Eighteen leads and air tubes, up to 4 mm thick, pass down through the hollow gear unit at the base of a robot. They twist by 170° each way, while the hollow shaft round them spins at 3,200 rpm. Keep the two apart.

Datum: the gear unit's mounting seat under the aluminium shoulder; depths run downward, in mm.
- Above the seat is a round recess, 48 H7 and 3.3 deep, with a 34 hole beyond it.
- The gear unit, screwed to the seat, covers the recess down to its own hole of 36.
- The spinning parts: a 36 hole down to 67, a pulley's 35 hole from there to 70, the heads of its four M3 screws from there to 73, with a 35 circle clear between them, and the pulley's rim down to 76.
- 5 to 40 °C; grease may be present.
- The guard turns with the shoulder. Yearly number: 800.

A flanged tube does this, fixed at the top and hanging free through the shaft. I turn it from acetal rod: it is smooth for the leads, and if it ever brushes the shaft it slides and harms nothing.

The outside is 34, which leaves 0.5 in the pulley's hole and between its screw heads, and 1 in the shaft. A 2 mm wall gives a 30 bore. The leads' sections add up to about 190 mm², a bit over a quarter of it, so they can twist freely. The barrel is 84 long and ends nearly 8 below the pulley.

The flange is 3 thick and 0.4 oversize, pressed into the recess. That narrows the bore there by up to 0.4, which still leaves the leads free. It lies 0.3 above the seat, inside the recess, so it can't hold the gear unit off; the unit then keeps it captive. When new, 0.1 oversize would do: at 5 °C the flange shrinks away by only about 0.06. But acetal relaxes: at 40 °C that squeeze would be 0.18, about half of it can go in time, and cooling to 5 °C then takes 0.15. Once loose, the tube could lean by 0.3 across its flange, which is 0.46 at the pulley's screw heads and leaves next to no gap. With 0.4 the squeeze at 40 °C is 0.48, and the half that stays outlasts the 0.15 by 0.09. A 1.5 chamfer at the top of the bore saves the leads from an edge.

CAD program (CadQuery, mm):

```python
"""J1 sleeve. z runs down the shaft from the flange's underside, 0.3 above the gear unit's seat."""

import cadquery as cq

LEAD = 0.5  # lead-in chamfer of seats and spigots
SLEEVE_1 = (34, 30, 48, 84)
SLEEVE_FLANGE = 3  # the flange's thickness
FLANGE_GRIP = {1: 0.4, 4: 0.05}  # how much oversize the flanges are pressed in; J1's is acetal, and still grips at 5 °C once it has relaxed at 40


def sleeve(outer, bore, flange, length, grip=0, flange_grip=-0.2):
    """Keeps the harness off a reducer's fast shaft or a casting's edge. z = 0 under the flange."""
    edge = min((outer - bore) / 6, LEAD)
    return (
        cq.Workplane("XY", origin=(0, 0, -SLEEVE_FLANGE))
        .circle((flange + flange_grip) / 2)
        .extrude(SLEEVE_FLANGE)
        .faces(">Z")
        .workplane()
        .circle((outer + grip) / 2)
        .extrude(length)
        .faces(">Z")
        .workplane()
        .hole(bore)
        .faces(">Z")
        .edges()
        .chamfer(edge)
        .faces("<Z")
        .edges(cq.selectors.RadiusNthSelector(0))
        .chamfer(1.5)
        .faces("<Z")
        .edges(cq.selectors.RadiusNthSelector(-1))
        .chamfer(LEAD)
    )


result = sleeve(*SLEEVE_1, flange_grip=FLANGE_GRIP[1])
```
